Kings and queens of a wooden chess set need something soft under the foot, so they slide quietly and don't scratch the varnished board. The foot is turned maple, 19.2 mm across, with its lower edge rounded to 0.6 mm. The underside is flat. Whatever goes there mustn't show beyond the foot or catch when a man is pressed sideways into his storage pocket, and it should add no more than 2 mm to his height. Fitting is by hand at the bench, in seconds. Four go into each set, 120,000 a year.

The rounded edge leaves a flat of 19.2 - 2 x 0.6 = 18 mm under the foot. The pad is a plain disc of exactly that diameter: it is stuck down over its whole area, and its edge stays 0.6 mm inside the foot, where it can't catch in the pocket.

It is felt, 1 mm thick, half of the height allowed. Self-adhesive sheet saves a glue pot and drying time at the bench. The discs are cut on a steel-rule die, many at a stroke, which suits 120,000 a year with a cheap tool.

The model, in FreeCAD:

```python
"""Large pad."""

import FreeCAD as App
import Part
from FreeCAD import Vector

PAD_T = 1
PAD_D = {"Large pad": 18, "Middle pad": 16.5, "Small pad": 14}


def make_pad(name):
    return Part.makeCylinder(PAD_D[name] / 2, PAD_T)


large_pad = make_pad("Large pad")

result = large_pad
Part.show(result)
```
